A rail-mounted fuse holder for 500 V needs its main shell; holders sit at 17.8 mm pitch. With X up and Y forward from the middle of the rail's face, in mm, the rail's lips end at X ±17.5 and are 1 thick; a catch 2.5 thick slides behind the lower one by 2.3. The fuse carrier turns 75° on a 3.5 pivot at (−5.5, 40), sweeps a radius of 26.1, and has a sprung nub of radius 1 on a 24.9 path that must click at both ends. Copper tails 8 wide and 0.8 thick lie at Y 17.5, under M5 screws with 9.5 heads at X ±30.5, driven from the front. The tails turn forward at X 21 and −23.6 into jaws for a 10 × 38 fuse at Y 32. Each screw draws up a steel cage, 9 long and 14.6 wide, that clamps a conductor behind the tail: from above a comb's pin up to 8.6 wide and 1.5 thick, from below a wire's ferrule 2.8 thick. A blade lug 2.2 thick may also enter from above, in front of the tail. Three 3 mm rivets at (±16, 7.5) and (−19.1, 46.6) hold a cover. No finger may reach metal; 120,000 a year.

Live metal a few millimetres behind a thin wall calls for a stiff, flame-retardant plastic, so the shell is glass-filled V0 nylon. With its cover on it is 17.7 mm wide, 0.1 less than the pitch; its side is 1.2 mm thick and most other walls 1.5 mm.

Its front walls run across nearly the full width, which moves the seam to the edge, away from fingers. Screwdriver holes are 7 mm, smaller than the screw heads, so loosened screws stay captive. Slots in its inner walls centre the copper tails.

The carrier turns in a drum of 26.5 mm radius, 0.4 mm clear of it. Two bumps of 1.5 mm radius on the drum's wall catch the nub at either end of the swing, and a slanted front edge stops the carrier at 75°.

On the rail a fixed hook reaches 2 mm behind the upper lip. The foot is bevelled above it, so the holder can tilt and lift off. The mould's core forms all the pockets; two slides form the screwdriver holes.

CAD program (build123d, mm):

```python
"""Holder body. Its front walls run across nearly the whole width, so that the seam lies at the edge."""

from math import cos, degrees, radians, sin, sqrt
from build123d import *

RIB_DRAFT = 0.5
PIN_HOLE = 3.1
NOSE = 22.5
BACK = -5.5
RECESS, SLOT, HOOK, FOOT_BEVEL = 17.7, 1.3, 15.5, (11, 4)  # DIN foot
HOLDER_W, HOLDER_END, HOLDER_SHOULDER, HOLDER_FACE = 17.7, 38, 38, 51.5
SHELL, SIDE, TERMINAL, SCREW_HOLE = 1.5, 1.2, 30.5, 7
HOLDER_RIVETS, RIVET_SINK = [(-16, 7.5), (16, 7.5), (-19.1, 46.6)], 0.7
FUSE_Y = 32
PIVOT, PIVOT_D, CARRIER_OPEN = (-5.5, 40), 3.5, 75  # both caps leave their clips before the upper one comes to the face
HUB, DRUM = HOLDER_FACE - PIVOT[1], NOSE - SHELL - PIVOT[0]  # the carrier turns in a drum, whose wall keeps the fuse down in its sleeve
DETENT_AT = 245
DETENT_LIFT = 0.9
NUB_R = 1
BUMP_R = 1.5
CLIP_T = 0.8
CLIP_PLAY = 0.15
TAIL_W = 8
TAIL_Y = 17.5
RISERS = {1: 21, -1: 23.6}
JAW_Y = FUSE_Y + 0.5
JAW_W = 4.5
BACKING_T = 0.5
CAGE_L = 9
CAGE_T = 2
CAGE_OPEN = 4.3
CATCH_T, CATCH_LUG, CATCH_HEEL, CATCH_TRAVEL = 2.5, (-26, -23.5), -20.5, 2.3
SPRING_D = 4
SPRING_Y = 1.6
SCREW_HEAD = (9.5, 3.7)
CAGE_SCREW_L = 8
FERRULE_4 = 2.8
COMB_T = 1.5
COMB_PINS = (5, 5, 5, 8.6)
BLADE_T = 2.2
BLADE_CRANK = 1.4
LOW = (Align.CENTER, Align.CENTER, Align.MIN)
CUT = Mode.SUBTRACT


def pull(amount, mode=Mode.ADD, angle=RIB_DRAFT):
    """Extrudes the last sketch with draft: it narrows as it goes."""
    plane = BuildPart._get_context().pending_face_planes[0]
    neutral = Plane(plane.origin, z_dir=plane.z_dir * amount)
    for solid in extrude(amount=amount, dir=plane.z_dir, mode=Mode.PRIVATE).solids():
        sides = [f for f in solid.faces() if abs(f.normal_at().dot(neutral.z_dir)) < 0.01]
        add(solid.draft(sides, neutral, angle), mode=mode)


def span(x0, x1, y0, y1, mode=Mode.ADD):
    """A rectangle between two corners."""
    with Locations(((x0 + x1) / 2, (y0 + y1) / 2)):
        Rectangle(abs(x1 - x0), abs(y1 - y0), mode=mode)


def rod(d, z0, z1, mode=Mode.ADD):
    with Locations((0, 0, min(z0, z1))):
        Cylinder(d / 2, abs(z1 - z0), align=LOW, mode=mode)


def device_outline(end, shoulder, face):
    """Side view of a rail device, with the recess and the fixed hook of its foot."""
    Polygon((-end, BACK), (-RECESS, BACK), (-RECESS, 0), (RECESS, 0), (RECESS, -SLOT), (HOOK, -SLOT), (HOOK, -2.5), (RECESS, BACK), (end, BACK),
            (end, shoulder), (NOSE, shoulder), (NOSE, face), (-NOSE, face), (-NOSE, shoulder), (-end, shoulder), align=None)


def carrier_stop(y):
    """A point of the slanted edge on which the open carrier lies."""
    angle = radians(CARRIER_OPEN)
    return PIVOT[0] - (HOLDER_FACE - PIVOT[1] - (y - PIVOT[1]) * cos(angle)) / sin(angle), y


def on_drum(radius, angle):
    return Vector(PIVOT) + Vector(radius, 0).rotate(Axis.Z, angle)


TERMINALS = [Pos(x, 0) * Rot(-90, 0, 0) for x in (-TERMINAL, TERMINAL)]
NUB_PATH = DRUM - BUMP_R - NUB_R + DETENT_LIFT
BUMP_ASIDE = degrees(sqrt(((BUMP_R + NUB_R) ** 2 - (DRUM - NUB_PATH) ** 2) / (DRUM * NUB_PATH)))  # at each stop the nub lies against a bump
BUMPS = [on_drum(DRUM, DETENT_AT + a) for a in (BUMP_ASIDE, CARRIER_OPEN - BUMP_ASIDE)]


def holder_blank(depth):
    """Below the rail its foot is cut back, and above it bevelled, so that the holder tilts and lifts off"""
    with BuildPart() as blank:
        with BuildSketch():
            device_outline(HOLDER_END, HOLDER_SHOULDER, HOLDER_FACE)
            span(CATCH_HEEL - CATCH_TRAVEL, -RECESS, BACK, 0.2 - SLOT, CUT)
            Polygon((HOLDER_END - FOOT_BEVEL[0], BACK), (HOLDER_END, BACK), (HOLDER_END, BACK + FOOT_BEVEL[1]), align=None, mode=CUT)
        pull(depth)
    return blank.part


def terminal_room(side):
    """Pockets for a cage and its screw, under a shelf that keeps the screw captive, and for the jaws and their spring."""
    outer, tail, half = RISERS[side] + CLIP_T + BACKING_T + CLIP_PLAY, TAIL_Y + CLIP_T, CAGE_L / 2 + 0.45
    shelf, ledge = tail + BLADE_T + CAGE_SCREW_L + SCREW_HEAD[1] + 0.4, JAW_Y - JAW_W / 2 - 0.25
    for x0, x1, y0, y1 in ((TERMINAL - half, TERMINAL + half, TAIL_Y - CAGE_OPEN - CAGE_T, shelf), (outer + 1, TERMINAL, tail + SHELL, shelf), (outer, TERMINAL, ledge, shelf),
                           (outer + SHELL, HOLDER_END - SHELL, shelf + SHELL, HOLDER_SHOULDER - SHELL), (RISERS[side] - 4, outer, ledge, 2 * JAW_Y - ledge)):
        span(side * x0, side * x1, y0, y1)


def clip_slot(side):
    inner, outer, back, front = RISERS[side] - CLIP_PLAY, RISERS[side] + CLIP_T + CLIP_PLAY, TAIL_Y - CLIP_PLAY, TAIL_Y + CLIP_T + CLIP_PLAY
    corners = [(inner, back), (TERMINAL, back), (TERMINAL, front), (outer + 0.4, front), (outer, front + 0.4), (outer, JAW_Y), (inner, JAW_Y)]
    Polygon(*[(side * x, y) for x, y in corners[::side]], align=None)


def fuse_chamber():
    """Behind the upper jaws a ramp leads the fuse's end to its stop."""
    nose, rib, boss, ledge = NOSE - SHELL, RISERS[-1] - SHELL, HOLDER_RIVETS[2][1] - 3.1, JAW_Y - JAW_W / 2 - 0.25
    with BuildSketch() as chamber:
        with Locations(PIVOT):
            Circle(DRUM)
        Polygon((-rib, 0), (NOSE, 0), (NOSE, HOLDER_FACE + 1), carrier_stop(HOLDER_FACE + 1), carrier_stop(boss), (-nose, boss), (-nose, HOLDER_SHOULDER - 0.4),
                (-RISERS[-1], 2 * JAW_Y - ledge), (-RISERS[-1], FUSE_Y - 8), (-rib, FUSE_Y - 8.5), align=None, mode=Mode.INTERSECT)
        Polygon(PIVOT, on_drum(DRUM - 0.1, -33), (RISERS[1] - 1.1, ledge), align=None)
        with Locations(PIVOT):
            Circle(HUB + 0.3)
        with Locations(*BUMPS):
            Circle(BUMP_R, mode=CUT)
    return chamber.sketch


def half_shell():
    """One side of a fuse holder, up to its middle."""
    half, end, under = HOLDER_W / 2, HOLDER_END - SHELL, TAIL_Y - CAGE_OPEN - CAGE_T - SHELL
    beside, pocket, cage, tail = CATCH_LUG[1] + SHELL, SPRING_Y + SPRING_D / 2 + 0.7, TERMINAL - CAGE_L / 2 - 2, TAIL_Y - SHELL
    chamber = fuse_chamber()
    with BuildPart() as shell:
        add(holder_blank(half))
        with BuildSketch():
            Polygon((beside, SHELL), (RECESS + SHELL, SHELL), (RECESS + SHELL, BACK + SHELL), (HOLDER_END - FOOT_BEVEL[0], BACK + SHELL), (end, BACK + FOOT_BEVEL[1] + 1),
                    (end, under), (cage, under), (cage, tail), (RISERS[1] - SHELL, tail), (RISERS[1] - SHELL, FUSE_Y - 6.5), (-RECESS, FUSE_Y - 6.5), (-RECESS, tail), (-cage, tail),
                    (-cage, under), (-end, under), (-end, pocket + SHELL), (beside, pocket + SHELL), align=None)
            with Locations(PIVOT):
                Circle(DRUM + SHELL, mode=CUT)
            with Locations(*HOLDER_RIVETS):
                Circle(3.3, mode=CUT)
            add(chamber)
            for side in RISERS:
                terminal_room(side)
            span(-HOLDER_END - 1, -RECESS + 1, -SLOT - CATCH_T - 0.2, -SLOT + 0.2)  # rail catch and its spring
            span(-end, CATCH_LUG[1], -SLOT, pocket)
        pull(half - SIDE, CUT)
        with BuildSketch():  # slots that hold and centre the clips
            for side in RISERS:
                clip_slot(side)
        pull(TAIL_W / 2 + CLIP_PLAY, CUT)
        with BuildSketch():  # mouth for the comb's pin behind the tail and a blade in front of it
            span(TERMINAL, HOLDER_END + 1, TAIL_Y - COMB_T - 0.5, TAIL_Y + CLIP_T + BLADE_T + BLADE_CRANK + 0.3)
        pull(COMB_PINS[-1] / 2 + 0.5, CUT)
        with BuildSketch():  # mouth that centres a string's ferrule behind the tail
            span(-HOLDER_END - 1, -TERMINAL, TAIL_Y - CAGE_OPEN - 0.3, TAIL_Y + CAGE_OPEN - FERRULE_4 + 0.3)
        pull(3.2, CUT)
        with Locations(*TERMINALS):
            rod(SCREW_HOLE - 0.2, FUSE_Y, HOLDER_SHOULDER - SHELL - 1, CUT)
        with Locations(PIVOT):
            Hole((PIVOT_D + 0.25) / 2)
        with Locations(*[(*p, half) for p in HOLDER_RIVETS]):
            CounterBoreHole(PIN_HOLE / 2, 2.5, RIVET_SINK)
    return shell.part


roof, front = HOLDER_SHOULDER - SHELL, HOLDER_FACE - SHELL
with BuildPart() as body:
    add(half_shell().mirror(Plane.XY))
    with BuildSketch():
        span(0, NOSE, roof, HOLDER_FACE)
        with Locations(PIVOT):
            Circle(DRUM, mode=CUT)
        span(NOSE, HOLDER_END, roof, HOLDER_SHOULDER)
        span(-NOSE, -HOLDER_END, roof, HOLDER_SHOULDER)
        Polygon((-NOSE, front), carrier_stop(front), carrier_stop(HOLDER_FACE), (-NOSE, HOLDER_FACE), align=None)
    pull(HOLDER_W / 2 - SIDE - 0.15)
    with Locations(*TERMINALS):
        rod(SCREW_HOLE, roof - 0.2, HOLDER_SHOULDER + 1, CUT)

result = body.part
```
